At the top of a robot's lift screw, two bearings of 20 x 47 x 14 mm stand in a 47 mm bore, their upper face 2 mm below the rim of a steel support that has four M5 threads on a 42 mm square. This part must clamp the outer rings, whose shoulders begin at 38.4 mm diameter, without touching anything that turns, including a lock nut 32 mm across that rises through it. When the lift hits its lower stop the screw can push up with as much as 14 kN, and 300 are needed a year.

To be sure that it presses on the bearings and not on the support, the cover has a spigot longer than the recess: 2.8 mm against 2. The plate then stands 0.8 mm clear of the rim, and the screws' force all goes into the outer rings, whatever the bearings' width within tolerance.

The spigot is 46.9 mm across, 0.1 less than the bore. The 40 mm hole keeps it on the outer ring alone and leaves 4 mm round the lock nut. On that ring face, less its chamfer, 14 kN makes about 35 MPa.

I mill it from C45, a plate 56 mm square and 6 mm thick with the spigot in one piece. Each M5 screw sees 3.5 kN in the worst blow, well under its preload. The square shape gives each screw its corner with no wasted rim.

CAD program (build123d, mm):

```python
"""Bearing cover."""

import math
from collections import namedtuple
from build123d import *

CLEARANCE = {3: 3.4, 4: 4.5, 5: 5.5, 6: 6.6, 8: 9, 10: 11, 12: 13.5}  # ISO 273, medium
DRILL_POINT = 0.3  # of the diameter, at 118 degrees
LEAD_IN = 0.5
SLOT_PLAY = 1  # a dowel's slot is so much longer than it is wide
UP = (0, 0, 1)
DOWN = (0, 0, -1)
SUPPORT_H = 40
SUPPORT_SHOULDER = 10
COVER_SCREWS = 42
COVER_T = 6
BEARING_D = 47
BEARING_W = 14
COVER_GAP = 0.8
Holes = namedtuple("Holes", "kind d depth at way through sink pitch spare along", defaults=[None])


def drilled(d, depth, at, way=DOWN, through=True):
    return Holes("drill", d, depth, at, way, through, None, None, 0)


def slot_mouth(slot):
    return Plane(slot.at[0], x_dir=slot.along, z_dir=slot.way)


def pilot_of(holes):
    """Diameter and depth of the drill that goes first."""
    return holes.d - {"tap": holes.pitch, "ream": 0.2, "slot": 0.5, "drill": 0}[holes.kind], holes.depth + (0 if holes.through else holes.spare)


def grid_of(w, h, centre=(0, 0)):
    return [(centre[0] + i * w / 2, centre[1] + j * h / 2) for i, j in ((1, 1), (-1, 1), (-1, -1), (1, -1))]


def at_z(points, z):
    return [(x, y, z) for x, y in points]


def chamfered(points):
    """A profile whose corners (r, z, chamfer) are broken."""
    out = []
    for k, point in enumerate(points):
        if len(point) == 2:
            out.append(point)
            continue
        for other in (points[k - 1], points[(k + 1) % len(points)]):
            f = point[2] / math.dist(point[:2], other[:2])
            out.append((point[0] + f * (other[0] - point[0]), point[1] + f * (other[1] - point[1])))
    return out


def spun(points):
    return Solid.revolve(Face(Wire.make_polygon([(r, 0, z) for r, z in chamfered(points)])), 360, Axis.Z)


def turned(points, mode=Mode.ADD):
    """A revolve about z of a profile of (radius, z)."""
    add(spun(points), mode=mode)


def disc(d, z0, z1, at=((0, 0),), mode=Mode.ADD):
    with Locations(*at_z(at, (z0 + z1) / 2)):
        Cylinder(d / 2, abs(z1 - z0), mode=mode)


def rounded(plane, w, h, r, amount, taper=0, mode=Mode.ADD):
    """A prism of a rounded rectangle; with r half its width, of a slot."""
    with BuildSketch(plane) as sketch:
        if 2 * r < min(w, h):
            RectangleRounded(w, h, r)
        else:
            SlotOverall(max(w, h), min(w, h), rotation=90 * (h > w))
    extrude(sketch.sketch, amount=amount, taper=taper, mode=mode)


def cut_holes(*groups, above=0.0):
    for holes in groups:
        r, (pilot, depth) = holes.d / 2, pilot_of(holes)
        if holes.kind == "slot":
            with BuildSketch(slot_mouth(holes).offset(-above)) as slot:
                SlotOverall(holes.d + SLOT_PLAY, holes.d)
            extrude(slot.sketch, holes.depth + above, dir=holes.way, mode=Mode.SUBTRACT)
            r = pilot / 2
        if holes.sink:
            mouth = [(holes.sink[0] / 2, -above), (holes.sink[0] / 2, holes.sink[1]), (r, holes.sink[1])]
        elif holes.kind == "ream":
            mouth = [(r + LEAD_IN + above, -above), (r, LEAD_IN)]
        else:
            mouth = [(r, -above)]
        if holes.through:
            floor = [(r, holes.depth), (0, holes.depth)]
        else:
            floor = dict.fromkeys([(r, holes.depth), (pilot / 2, holes.depth), (pilot / 2, depth), (0, depth + DRILL_POINT * pilot)])
        with Locations(*(Plane(at, z_dir=holes.way).location for at in holes.at)):
            turned([(0, -above), *mouth, *floor], Mode.SUBTRACT)


COVER_W, COVER_BORE, COVER_PLAY, COVER_SPIGOT_H = 56, 40, 0.1, SUPPORT_H - SUPPORT_SHOULDER - 2 * BEARING_W + COVER_GAP  # the spigot clamps the outer rings
COVER_HOLES = [drilled(CLEARANCE[5], COVER_T, at_z(grid_of(COVER_SCREWS, COVER_SCREWS), 0), UP)]

with BuildPart() as cover:
    rounded(Plane.XY, COVER_W, COVER_W, 5, COVER_T)
    turned([(0, 0), ((BEARING_D - COVER_PLAY) / 2, 0), ((BEARING_D - COVER_PLAY) / 2, -COVER_SPIGOT_H, LEAD_IN), (0, -COVER_SPIGOT_H)])
    disc(COVER_BORE, -COVER_SPIGOT_H, COVER_T, mode=Mode.SUBTRACT)
    cut_holes(*COVER_HOLES)

result = cover.part
```
